This is the vessel of a reusable, light-proof culture tube. Heights are measured down from its rim.

- Holds 30 ml below the neck; at most 111 mm long and 25 g.
- Drops into rack holes of 25.5 mm and up; needn't stand.
- Carries a one-start right-hand thread for its cap: crest 21.5 to 21.9 mm, root 19.6 mm, pitch 3.18 mm, 1.5 turns, first crest 3 mm down.
- The cap's skirt ends 11.7 mm down, where its bore opens to 23.5 mm. Stay 0.5 mm clear of it.
- A soft disc seals on the rim with up to 400 N. The rim may be no wider than the thread's root.
- A 14 mm tool passes the mouth; the inside drains and has no sharp corners.
- Blocks light from 290 to 450 nm, with the level visible. The colouring mustn't touch the contents.
- Steam at 121 °C, brushes, bleach.
- 200,000 a year.

Steam, brushing and a visible level point to borosilicate glass. I form it from clear 25 mm tubing on a glass lathe, anneal it, then fire an amber stain onto the outside only.

The 1.2 mm wall gives a 22.6 mm bore and about 33 ml below the neck in a length of 100.5 mm. The glass weighs about 21 g; a 2 mm wall would add 10.7 g and break the limit. The bottom is a 16 mm arc running into 9 mm knuckles, which holds 0.4 ml more than a hemisphere in the same length.

A 40° shoulder with large blends drains mouth down and stays more than 1.5 mm clear of the skirt. The neck thickens to 1.6 mm around a 16.4 mm mouth. The thread is drawn as a plain 21.7 mm band with 45° run-outs and rounded roots, which hot glass can follow. That crest is in the middle of its range and leaves the glass 0.2 mm to spread either way; a 21.9 mm crest, at the very top, would leave it no room. The rim's edges are rounded to 0.5 mm, so they don't cut the disc.

The part in build123d (millimetres):

```python
"""Tube. Heights z count up from the middle of its bottom; the rim is at z = TUBE_L."""

from math import asin, cos, radians, sin, tan
from build123d import *

BODY_D = 25
TUBE_L = 100.5  # to the rim
WALL = 1.2
DOME_R = 16  # middle of the bottom
KNUCKLE_R = 9  # from the dome into the wall
SHOULDER_Z = 85.3  # where the shoulder's cone meets the body
SHOULDER_ANGLE = 40
SHOULDER_R = 9
NECK_BLEND_R = 1.5
THREAD_D = 21.7  # middle of the crest's range, 21.5 to 21.9
NECK_D = 19.6
PITCH = 3.18
TURNS = 1.5
THREAD_DROP = 3  # from the rim to the first crest
RUN_OUT_ANGLE = 45  # above and below the thread
ROOT_R = 1.3
CREST_R = 0.5
MOUTH_D = 16.4
RIM_R = 0.5


def slope(angle):
    return tan(radians(angle))


LAND = ((NECK_D + MOUTH_D) / 4, TUBE_L)  # (r, z) of the middle of the rim's sealing face
THREAD_TOP = TUBE_L - THREAD_DROP
THREAD_FOOT = THREAD_TOP - TURNS * PITCH


def bottom_arcs(inset):
    """Five points (r, z) on the bottom's two tangent arcs, inset from the outside."""
    offset = BODY_D / 2 - KNUCKLE_R
    meet = asin(offset / (DOME_R - KNUCKLE_R))
    depth = DOME_R - (DOME_R - KNUCKLE_R) * cos(meet)
    dome, knuckle, side = DOME_R - inset, KNUCKLE_R - inset, radians(90)
    return [
        *[(dome * sin(a), DOME_R - dome * cos(a)) for a in (0, meet / 2, meet)],
        *[(offset + knuckle * sin(a), depth - knuckle * cos(a)) for a in ((meet + side) / 2, side)],
    ]


def neck_corners():
    """Corners (r, z, radius) from the shoulder up to the rim: outside, inside."""
    body, neck, crest, mouth = BODY_D / 2, NECK_D / 2, THREAD_D / 2, MOUTH_D / 2
    flank = (crest - neck) * slope(RUN_OUT_ANGLE)
    inner_z = SHOULDER_Z - WALL * slope(SHOULDER_ANGLE / 2)
    outside = [
        (body, SHOULDER_Z, SHOULDER_R),
        (neck, SHOULDER_Z + (body - neck) / slope(SHOULDER_ANGLE), NECK_BLEND_R),
        (neck, THREAD_FOOT - flank, ROOT_R),
        (crest, THREAD_FOOT, CREST_R),
        (crest, THREAD_TOP, CREST_R),
        (neck, THREAD_TOP + flank, ROOT_R),
        (neck, TUBE_L, RIM_R),
    ]
    inside = [
        (body - WALL, inner_z, SHOULDER_R - WALL),
        (mouth, inner_z + (body - WALL - mouth) / slope(SHOULDER_ANGLE), NECK_BLEND_R + WALL),
        (mouth, TUBE_L, RIM_R),
    ]
    return outside, inside


with BuildPart() as tube:
    with BuildSketch(Plane.XZ):
        with BuildLine():
            for inset, corners in zip((0, WALL), neck_corners()):
                bottom = bottom_arcs(inset)
                ThreePointArc(bottom[:3])
                ThreePointArc(bottom[2:])
                FilletPolyline(bottom[-1], *[c[:2] for c in corners], LAND, radius=[c[2] for c in corners])
            Line((0, 0), (0, WALL))
        make_face()
    revolve(axis=Axis.Z)

result = tube.part
```
